This pipe links a pool cleaner's chamber to its hose, and turns in a fixed nut. Stations s up the axis, mm.

- Chamber: female thread 46 x 3 to s 198.8, then a smooth bore of radius 24.6 to s 206; sealed by a 46 x 2 O-ring.
- Split ring on the inner pipe: 15° cone, radius 18.8 at s 182.5. Screwing in must close it.
- Inner pipe: radius 14.25, free end at s 464, to be centred. Suction passes round it; grit must not wedge.
- Bearing: 4 mm balls on radius 23.8, running at s 213.5. Nut bore radius 20.85, s 218 to 238.
- Lock collar: hooks of radius 19.95, s 241.6 to 243.6.
- Free-turning guard: lips of radius 19.35, s 263 to 265.
- Hose: 1 1/2 in push fit, tip 38.1 across at s 467.
- Pull 40 N, any direction.
- Sun, chlorine; 50,000 yearly.

Many neighbours meet on this pipe, and all their faces are round, so one ASA injection moulding can carry them. Two halves form the outside, and two cores meet in the bore at s 458.

The bore is narrowest there, at a radius of 15.55 mm, and widens downward. The gap round the inner pipe grows from 1.3 to 3.7 mm, so grit that enters falls through. Four ribs centre the inner pipe.

At the foot, a 15° cone closes the split ring. No shoulder seats before it, and 1 mm of take-up is left. The O-ring's groove squeezes it by 20%.

A flange carries the balls, a groove takes the collar's hooks, and two ridges 2.3 mm apart hold the guard's lips.

Between the ridges the wall is thinnest, 1.75 mm. A sideways pull of 40 N at the tip gives 4.7 MPa there (40 N x 204 mm / 1,727 mm³).

The model, in build123d:

```python
"""Outer pipe."""

import math
from build123d import *

CORE_DRAFT = 0.5
THREAD_PLAY = 0.35
INSERT_TOP = 217.5
NUT_HUB_TOP = 238
CAP_TOP = 261
BALL_D = 4
BALL_CIRCLE_R = 23.8
RACE_R, RACE_T, RACE_SLOPE = 26.8, 3.4, 1.5
RACE_TOP = INSERT_TOP - BALL_D - 0.04
JOURNAL_R = 20.6
WASHER_T = 2
END_FLOAT = 0.3
HOOK_S, HOOK_L, HOOK_DEPTH = NUT_HUB_TOP + WASHER_T + END_FLOAT, 3.3, 0.7
GLAND_S = 198.8
CHAMBER_TOP = 206
PIPE_R, PIPE_S = 19, (182.5, 467)
PIPE_BORE, PIPE_CORES_MEET = 15.55, 458
PIPE_THREAD, TAKE_UP = 46, 1
SPIGOT_S, SPIGOT_R = 391, (19.7, 19.05)  # 38.1 at its tip, for the cuff of 1 1/2 in pool cleaner hose
RIDGE_R = 19.9
GUIDES, GUIDE_R, GUIDE_L = 4, 2.2, 16
ORING_CORD, ORING_SQUEEZE, ORING_S, ORING_GROOVE_W = 2, 0.4, 202.6, 2.7
GLAND_R = PIPE_THREAD / 2 + ORING_CORD - ORING_SQUEEZE
INNER_R = 14.25
CLAMP_MOUTH_R = 18.8
CLAMP_ANGLE = 15
DEFLECTOR_S = 280
HUB_HALF = 17
FINGER_LIP = 2


def lean(depth, angle=CORE_DRAFT):
    return depth * math.tan(math.radians(angle))


def polygon(points, plane=Plane.XZ):
    """A closed outline; on the default plane it is a half section (r, s) to revolve."""
    area = sum(a[0] * b[1] - b[0] * a[1] for a, b in zip(points, points[1:] + points[:1]))
    with BuildSketch(plane) as sketch:
        Polygon(*(points if area > 0 else points[::-1]), align=None)
    return sketch.sketch


def spigot_r(s):
    return SPIGOT_R[0] + (SPIGOT_R[1] - SPIGOT_R[0]) * (s - SPIGOT_S) / (PIPE_S[1] - SPIGOT_S)


def hook_profile(play=0.0):
    """The catch of the lock collar's fingers, and with play the upper wall of its groove in the pipe."""
    floor, top = JOURNAL_R - HOOK_DEPTH + 0.05 - play, HOOK_S + HOOK_L + play / 2
    return [(floor, top), (floor + HOOK_DEPTH, top + lean(HOOK_DEPTH, 35))]


def outer_pipe_bore():
    """The gap round the inner pipe is narrowest at its mouth, so that grit which gets in falls on through."""
    (low, top), heel = PIPE_S, PIPE_BORE + lean(PIPE_CORES_MEET - PIPE_S[0])
    return [(CLAMP_MOUTH_R, low), (heel, low + lean(CLAMP_MOUTH_R - heel, 90 - CLAMP_ANGLE)), (PIPE_BORE, PIPE_CORES_MEET), (PIPE_BORE + lean(top - PIPE_CORES_MEET), top)]


low, top = PIPE_S
seal_r, thread_r = PIPE_THREAD / 2, PIPE_THREAD / 2 - THREAD_PLAY
land, groove = GLAND_R - 0.15, ORING_GROOVE_W / 2
lip, (floor, catch) = DEFLECTOR_S - HUB_HALF, hook_profile(0.05)
with BuildPart() as guide:
    half = [(0, GUIDE_L / 2), (GUIDE_R - 1.4, GUIDE_L / 2), (GUIDE_R - 0.05, GUIDE_L / 8)]
    revolve(polygon([*half, (GUIDE_R, 0), *[(r, -z) for r, z in half[::-1]]]), Axis.Z)
with BuildPart() as pipe:
    revolve(polygon([
        (thread_r - 1.8, low), (thread_r, low + 1.8), (thread_r, GLAND_S + TAKE_UP - 0.2), (land, GLAND_S + TAKE_UP),  # no shoulder seats: the cone takes the thread's force
        (land, ORING_S - groove - 0.1), (seal_r, ORING_S - groove), (seal_r, ORING_S + groove), (land, ORING_S + groove + 0.1), (land, CHAMBER_TOP), (JOURNAL_R, CHAMBER_TOP + 0.5),  # groove of the O-ring
        (JOURNAL_R, RACE_TOP - RACE_T), (RACE_R, RACE_TOP - RACE_T + 0.5), (RACE_R, RACE_TOP - lean(RACE_R - BALL_CIRCLE_R, RACE_SLOPE)),
        (JOURNAL_R, RACE_TOP + lean(BALL_CIRCLE_R - JOURNAL_R, RACE_SLOPE)),  # ball race
        (JOURNAL_R, HOOK_S - 0.2), (floor[0], HOOK_S + 0.8), floor, catch,  # groove of the lock collar's fingers
        (JOURNAL_R, CAP_TOP - 1), (RIDGE_R, lip - 1.3), (RIDGE_R, lip - 0.03), (PIPE_R, lip - 0.03),  # the deflector's lips run between two ridges
        (PIPE_R, lip + FINGER_LIP + 0.3), (RIDGE_R, lip + FINGER_LIP + 0.3), (RIDGE_R, lip + FINGER_LIP + 1.2), (PIPE_R, lip + FINGER_LIP + 4.5),
        (PIPE_R, SPIGOT_S - 1), (SPIGOT_R[0], SPIGOT_S), (spigot_r(top - 2), top - 2), (SPIGOT_R[1] - 0.8, top), *outer_pipe_bore()[::-1]]), Axis.Z)
    # Ribs in the bore centre the free end of the inner pipe
    with Locations((0, 0, PIPE_CORES_MEET)):
        with PolarLocations(INNER_R + 0.15 + GUIDE_R, GUIDES, start_angle=180 / GUIDES):
            add(guide.part)

result = pipe.part
```
